- Four of these hang a servo under a claw's palm plate and set where its shaft stands.
- Datum: the upper face of the servo's ear, on the hole's axis; z up.
- Ear: plastic, 2.3 mm thick, 4.2 mm hole.
- Palm plate: underside at z = 10, with a clearance hole for an M3 screw on the same axis.
- The servo's case wall is 4.4 mm from the axis.
- Sideways, the servo may shift no more than 0.05 mm either way on this part.
- It must come apart with a screwdriver, from above the palm and from below the ear; the kit uses M3 throughout.
- Sideways load: up to about 20 N each at servo stall.
- 80,000 a year.

The ear's hole is far too loose on an M3 screw to locate the servo, so the spacer itself has to fill it. A 4.1 mm spigot in the 4.2 mm hole gives the 0.05 mm either way.

The spigot is 2.2 mm long, 0.1 mm less than the ear's thickness, so the screw head clamps the ear and not the spigot's end.

Round, stepped and threaded, the part is turned from 6061-T6 bar. Spigot and thread are cut in one chucking, which keeps them concentric. The body is 6 mm across, 1.4 mm clear of the servo's case, and 10 mm long from shoulder to palm. An M3 thread right through takes a screw from each end. Both ends are chamfered, the spigot by 0.2 mm to help it into the ear.

CAD program (build123d, mm):

```python
"""Servo spacer. Tapped M3 right through; the origin is on the shoulder that bears on the servo's ear."""

from build123d import *

EAR_T = 2.3
EAR_HOLE_D = 4.2
SPACER_D, SPACER_L, SPACER_CHAMFER = 6, 10, 0.3
SPIGOT_D, SPIGOT_L, SPIGOT_CHAMFER = EAR_HOLE_D - 0.1, EAR_T - 0.1, 0.2  # enters the servo's ear
THREAD_D = 3
UP = (Align.CENTER, Align.CENTER, Align.MIN)
DOWN = (Align.CENTER, Align.CENTER, Align.MAX)

with BuildPart() as spacer:
    Cylinder(SPACER_D / 2, SPACER_L, align=UP)
    chamfer(spacer.edges().sort_by(Axis.Z)[-1], SPACER_CHAMFER)
    Cylinder(SPIGOT_D / 2, SPIGOT_L, align=DOWN)
    chamfer(spacer.edges().sort_by(Axis.Z)[0], SPIGOT_CHAMFER)
    Hole(THREAD_D / 2)

result = spacer.part
```
